- Fixed inside the right edge of a fold-down door; a stay pivots on it and holds the door level.
- Datums, door shut: machine's middle plane (sideways), hinge axis (height), door's inner face (depth).
- Pivot: 34 mm high, 82 mm deep. It takes an M5 screw from outside, through an 8 mm bush that bears on the arm.
- The stay runs 449.2 to 452.2 mm from the middle plane.
- Behind the door's inner face a bar has M5 threads 432 mm from the middle plane, at 46 and 142 mm height.
- A shaken table reaches out to 440.5 mm at the arm's height.
- The chamber's sill lies at 20 mm height; the arm passes over it.
- Load with the door level and a full tray on it: 470 N at the pivot, along the door towards the hinge, tilted 14 degrees towards the door.
- Up to 65 °C, wiped with 70% ethanol.
- 800 a year.

The arm must carry 470 N on a pivot 82 mm off the door, in the narrow gap between a moving table and the stay. It is laser cut from 5 mm stainless 304 and bent once, which suits the ethanol and needs no coating at the pivot.

- **Upright plate.** It stands 444 to 449 mm from the middle plane, 3.5 mm clear of the table and 0.2 mm from the stay. The 5 mm thickness gives the M5 pivot thread one diameter of depth.
- **Foot.** It turns inward, to the threaded bar and away from the stay. It is 120 mm tall because the load tips the arm about the foot's lower edge. The upper screw, 108 mm from that edge, holds 470 x cos 14° x 82 / 108 = 346 N; a short foot would multiply this.
- **Outline.** The plate tapers from the full foot to a rounded tip at the pivot, as the bending does. Its lowest edge stays 4 mm above the sill's level.

CAD program (FreeCAD, mm):

```python
"""Right door arm, door shut. The middle plane is x = 0, the hinge axis lies at z = 211 and the door's inner face at y = -14."""

import math

import FreeCAD as App
import Part
from FreeCAD import Vector

CLEAR = {3: 3.4, 4: 4.5, 5: 5.5, 6: 6.6}  # clearance holes
DOOR_BACK = -14
ARM_T = 5
ARM_X = 444
ARM_FOOT = 420
ARM_Z = (245, 365)
ARM_PIN = (68, 245)
ARM_SCREWS = ((432, 257), (432, 353))
X, Y, Z = Vector(1, 0, 0), Vector(0, 1, 0), Vector(0, 0, 1)


def outline(corners):
    """A polygon; a third number rounds that corner."""
    points = [Vector(c[0], c[1], 0) for c in corners]
    starts, ends, arcs = [], [], []
    for i, corner in enumerate(corners):
        point = points[i]
        if len(corner) == 2:
            starts.append(point)
            ends.append(point)
            arcs.append(None)
            continue
        radius = corner[2]
        back = (points[i - 1] - point).normalize()
        ahead = (points[(i + 1) % len(points)] - point).normalize()
        half = back.getAngle(ahead) / 2
        start = point + back * (radius / math.tan(half))
        end = point + ahead * (radius / math.tan(half))
        middle = point + (back + ahead).normalize() * (radius / math.sin(half) - radius)
        starts.append(start)
        ends.append(end)
        arcs.append(Part.Arc(start, middle, end).toShape())

    edges = []
    for i, arc in enumerate(arcs):
        edges.append(Part.LineSegment(ends[i - 1], starts[i]).toShape())
        if arc:
            edges.append(arc)
    return Part.Face(Part.Wire(edges))


x, root, (y, z) = ARM_X + ARM_T, DOOR_BACK + 12, ARM_PIN

# Folded foot, with an inside radius of one thickness
foot = outline([
    (ARM_FOOT, DOOR_BACK),
    (x, DOOR_BACK, 2 * ARM_T),
    (x, root),
    (ARM_X, root),
    (ARM_X, DOOR_BACK + ARM_T, ARM_T),
    (ARM_FOOT, DOOR_BACK + ARM_T),
]).extrude(Z * (ARM_Z[1] - ARM_Z[0]))
foot.translate(Z * ARM_Z[0])

# Arm, drawn in y and z
arm = outline([
    (root, ARM_Z[0]),
    (y - 20, z - 10, 20),
    (y + 10, z - 10, 9),
    (y + 10, z + 8, 9),
    (root + 8, ARM_Z[1], 5),
    (root, ARM_Z[1]),
]).extrude(Z * ARM_T)
arm.Placement = App.Placement(X * ARM_X, App.Rotation(Vector(1, 1, 1), 120))

holes = [Part.makeCylinder(5 / 2, ARM_T, Vector(ARM_X, y, z), X)]
for u, v in ARM_SCREWS:
    holes.append(Part.makeCylinder(CLEAR[5] / 2, root - DOOR_BACK, Vector(u, DOOR_BACK, v), Y))

result = foot.fuse(arm).removeSplitter().cut(holes)
Part.show(result)
```
